The deck sits inside the drum-shaped base of a small indoor robot arm. It carries the servo and bearing on which the whole arm turns. Datum: the turning axis, with z = 0 on top of the drum's posts.

- Drum: bore 111 mm; four 8 mm posts at radius 51.5, at 45° to x and y, piloted for 2.9 mm screws.
- Servo, from below: ears bear at z = 0, holes 49.5 × 10; case 40.4 × 20, centred at x = −10.1, top at z = 7.5.
- Bearing 30 × 42 × 7 from z = 11 to 18. Touch only its outer ring, outside 38.6 mm.
- A 52 mm clamp ring has its underside at z = 16.5, with six 2.2 mm screws on a 47 mm circle, the first at 45°.
- The turntable passes at z = 21.5.
- Four flat leads loop above the deck through 180°, then drop at (42, 21), where they are tied.
- Loads: 8 N down, 1.3 N m of tilt, 1.8 N m of servo torque.
- 50 a year.

The tilt has to reach four posts. The worst case is the arm pointing over one post: that post and the one opposite, 103 mm apart, then take about 1300 / 103 = 13 N each. A rib 4 mm wide runs to each post under a 1.6 mm plate, 10 mm deep in all.

The ribs point down because the leads need a smooth floor. For the same reason the post screws' heads sit in pockets 3 mm deep. The leads drop through a 7 × 10 mm hole, and a flared post beside it takes their tie.

It is printed in PLA, standing on its ribs, so the bearing seat is upright and comes out round. Between the ribs the plate starts 8.4 mm above the bed, and its rim hangs free, too far to bridge. It needs supports there, which are broken out from below. The seat is 42.1 mm across and 5.3 mm deep in a 52 mm tower. The bearing stands 1.7 mm proud for the clamp ring to press on.

The servo's window is 0.5 mm larger than the case each way. The spline can then centre the servo before its ears are screwed down.

CAD program (build123d, mm):

```python
"""Deck. Holds the base servo and the turntable's bearing, on a rib to each post. The arm's leads roll on its smooth top, between tower and drum."""

import math
from collections import namedtuple
from build123d import *

LEAD_IN, BREAK = 0.5, 0.3  # chamfers of seats and spigots, and of small holes and edges on the bed
PUSH = 0.2  # on the diameter of a pilot that is pushed home by hand
SNUG = 0.1  # on a bearing's seat or spigot and a horn's pocket: it prints line to line, and the screws draw it home without play
CLAMP = 0.2  # left open beside a bearing's ring, so that the screws squeeze the ring
Servo = namedtuple("Servo", "length width ears ear_t hole_x hole_y hole up down axis boss boss_h gear spline teeth spline_h screw room")
STANDARD = Servo(length=40.4, width=20, ears=54.5, ear_t=2.5, hole_x=49.5, hole_y=10, hole=4.4, up=10, down=26.7, axis=10.1,
                 boss=13, boss_h=1.6, gear=10, spline=5.9, teeth=25, spline_h=3.8, screw=3, room=1.4)
SERVO_GAP = 0.5  # on the length and width of a servo's window: its spline centres it in the horn before its ear screws go in
HORN_WEB = 1.2
Bearing = namedtuple("Bearing", "bore outer width collar shoulder lip")  # collar and shoulder each touch one ring only; lip: what covers the outer ring
BIG = Bearing(30, 42, 7, 33, 38.6, 2.5)
Tapper = namedtuple("Tapper", "d pilot clear head head_h")
ST22 = Tapper(2.2, 1.7, 2.5, 4.2, 1.8)
ST29, ST35 = Tapper(2.9, 2.3, 3.2, 5.5, 2.4), Tapper(3.5, 2.8, 3.9, 6.6, 2.9)
TIE_D = 9
DRUM_R = 57.5
DRUM_WALL = 2
DRUM_IN = DRUM_R - DRUM_WALL
POST_R, POST_D, POST_ANGLES = 51.5, 8, (45, 135, 225, 315)
DECK_H, DECK_T, DECK_WALL, RIB_T, DECK_BOSS_D, DECK_WEB = 10, 1.6, 2.4, 4, 10, 7
DROP_X, DROP_Y = 42, 21  # where the arm's leads pass the deck
TIE_POST_H = 8
TIE_POST_FLAT = 1.1
TIE_POST_FLARE = 0.8
SERVO_TILT = 45
DUCT_W = 7
DUCT_L = 10
JOINT_GAP = 1
HUB_WEB = 7.4
RETAINER_D, RETAINER_T, RETAINER_PCD, RETAINER_SCREWS, RETAINER_PILOT = 52, 4, 47, 6, 6.5
LOW = (Align.CENTER, Align.CENTER, Align.MIN)
HIGH = (Align.CENTER, Align.CENTER, Align.MAX)


def polar(r, angle, z=0):
    return Vector(r * math.cos(math.radians(angle)), r * math.sin(math.radians(angle)), z)


def frame(origin, x_dir, z_dir):
    return Location(Plane(origin, x_dir=x_dir, z_dir=z_dir))


def middle(s):
    """The middle of a servo's case, from its output."""
    return s.axis - s.length / 2


def spline_top(s):
    return s.up + s.boss_h + s.spline_h


def horn_top(s):
    return spline_top(s) + HORN_WEB


def ear_holes(s):
    return [(middle(s) + side * s.hole_x / 2, y) for side in (-1, 1) for y in sorted({-s.hole_y / 2, s.hole_y / 2})]


SPACER_L = JOINT_GAP + BIG.lip  # from a link to its bearing
JOINT_L = HUB_WEB + horn_top(STANDARD) - STANDARD.ear_t  # from a link to where the ears of its servo bear
BIG_FACE = horn_top(STANDARD) + HUB_WEB - SPACER_L
TOWER_H = JOINT_L - JOINT_GAP - RETAINER_T - CLAMP
RETAINER_HOLES = [polar(RETAINER_PCD / 2, SERVO_TILT + 360 * k / RETAINER_SCREWS) for k in range(RETAINER_SCREWS)]
TIE_OFFSET = DUCT_L / 2 - TIE_POST_FLAT  # from the middle of a duct to the middle of its tie
IN_DECK = Pos(0, 0, -STANDARD.ear_t)
DECK_POST = frame((DROP_X, DROP_Y + TIE_OFFSET, TIE_POST_H), (-1, 0, 0), (0, 0, -1))


def turned(*outline, arc=360):
    """A body of revolution about z through (r, z) corners."""
    with BuildPart() as body:
        with BuildSketch(Plane.XZ):
            Polygon(*outline, align=None)
        revolve(axis=Axis.Z, revolution_arc=arc)
    return body.part


def bore(d, depth, lead_in=BREAK):
    """A hole down from z = 0, with its lead-in."""
    return turned((0, 0), (d / 2 + lead_in, 0), (d / 2, -lead_in), (d / 2, -depth), (0, -depth))


def servo_seat(s, screw, depth, pilot_depth):
    """The window for a servo's case, with a lead-in, and the pilot holes for its ears; in the servo's coordinates."""
    with BuildPart() as seat:
        with Locations((middle(s), 0, s.ear_t)):
            Box(s.length + SERVO_GAP, s.width + SERVO_GAP, depth, align=LOW)
        with BuildSketch(Plane.XY.offset(s.ear_t)):
            with Locations((middle(s), 0)):
                Rectangle(s.length + SERVO_GAP + 2 * BREAK, s.width + SERVO_GAP + 2 * BREAK)
        extrude(amount=BREAK, taper=45)
        with Locations(*[(x, y, s.ear_t) for x, y in ear_holes(s)]):
            Cylinder(screw.pilot / 2, pilot_depth, align=LOW)
    return seat.part


def joint_room(s, screw, bearing, face):
    """What a housing leaves free for a servo, its ear screws and the joint's bearing, up to the retainer; in the servo's coordinates."""
    depth, top = s.up + s.room - s.ear_t, face + bearing.lip - RETAINER_T - CLAMP
    with BuildPart() as room:
        add(servo_seat(s, screw, depth, depth))
        with Locations((0, 0, top)):
            Cylinder(bearing.shoulder / 2, top - s.ear_t - depth, align=HIGH)
            add(bore(bearing.outer + SNUG, top - face + bearing.width, LEAD_IN))
    return room.part


def big_joint_room():
    """The same for base, shoulder and elbow, with the retainer's recess and its pilot holes."""
    with BuildPart() as room:
        add(joint_room(STANDARD, ST35, BIG, BIG_FACE))
        with Locations((0, 0, STANDARD.ear_t + TOWER_H)):
            Cylinder((RETAINER_D + PUSH) / 2, RETAINER_T + CLAMP, align=LOW)
            with Locations(*RETAINER_HOLES):
                Cylinder(ST22.pilot / 2, RETAINER_PILOT, align=HIGH)
    return room.part


def tie_post():
    """Four leads are tied to its flat side, and its flared end keeps the tie on."""
    r, flare = TIE_D / 2, TIE_POST_FLARE
    with BuildPart() as post:
        add(turned((0, -1), (r, -1), (r, TIE_POST_H - 2 * flare), (r + flare, TIE_POST_H - flare), (r + flare, TIE_POST_H), (0, TIE_POST_H)))
        split(bisect_by=Plane.XZ.offset(-TIE_POST_FLAT), keep=Keep.BOTTOM)
    return post.part


def bar(start, end, width):
    """A round-ended strip between two points."""
    a, b = Vector(start), Vector(end)
    with BuildSketch() as strip:
        SlotCenterPoint((a + b) / 2, b, width)
    return strip.sketch


r, plate = DRUM_IN - PUSH, DECK_H - DECK_T
with BuildPart() as deck:
    with BuildSketch():
        Circle(RETAINER_D / 2)
        with PolarLocations(0, len(POST_ANGLES), POST_ANGLES[0]):
            Rectangle(POST_R, RIB_T, align=(Align.MIN, Align.CENTER))
        Circle(BIG.outer / 2 + DECK_WALL / 2, mode=Mode.SUBTRACT)
        with Locations((middle(STANDARD), 0)):
            Rectangle(STANDARD.ears + DECK_WALL, STANDARD.width + SERVO_GAP + 2 * DECK_WALL)
        Rectangle(RETAINER_D - DECK_WALL, RIB_T)
        with PolarLocations(POST_R, len(POST_ANGLES), POST_ANGLES[0]):
            Circle(DECK_BOSS_D / 2)
        Circle(r, mode=Mode.INTERSECT)
    extrude(amount=plate)
    with Locations((0, 0, plate)):
        add(turned((0, 0), (r - LEAD_IN, 0), (r, LEAD_IN), (r, DECK_T), (0, DECK_T)))
    with Locations((0, 0, DECK_WEB)):
        Cylinder(RETAINER_D / 2, TOWER_H - DECK_WEB, align=LOW)
    with Locations(DECK_POST):
        add(tie_post())
    with Locations(IN_DECK):
        add(big_joint_room(), mode=Mode.SUBTRACT)
    with BuildSketch():
        with Locations((DROP_X, DROP_Y)):
            RectangleRounded(DUCT_W, DUCT_L, 1)
        with PolarLocations(POST_R, len(POST_ANGLES), POST_ANGLES[0]):
            Circle(ST29.clear / 2)
    extrude(amount=DECK_H, mode=Mode.SUBTRACT)
    with BuildSketch(Plane.XY.offset(DECK_WEB)):  # the screws' heads lie below the leads
        with PolarLocations(POST_R, len(POST_ANGLES), POST_ANGLES[0]):
            add(bar((0, 0), (POST_D, 0), ST29.head + 4 * PUSH))
    extrude(amount=DECK_H - DECK_WEB, mode=Mode.SUBTRACT)

result = deck.part
```
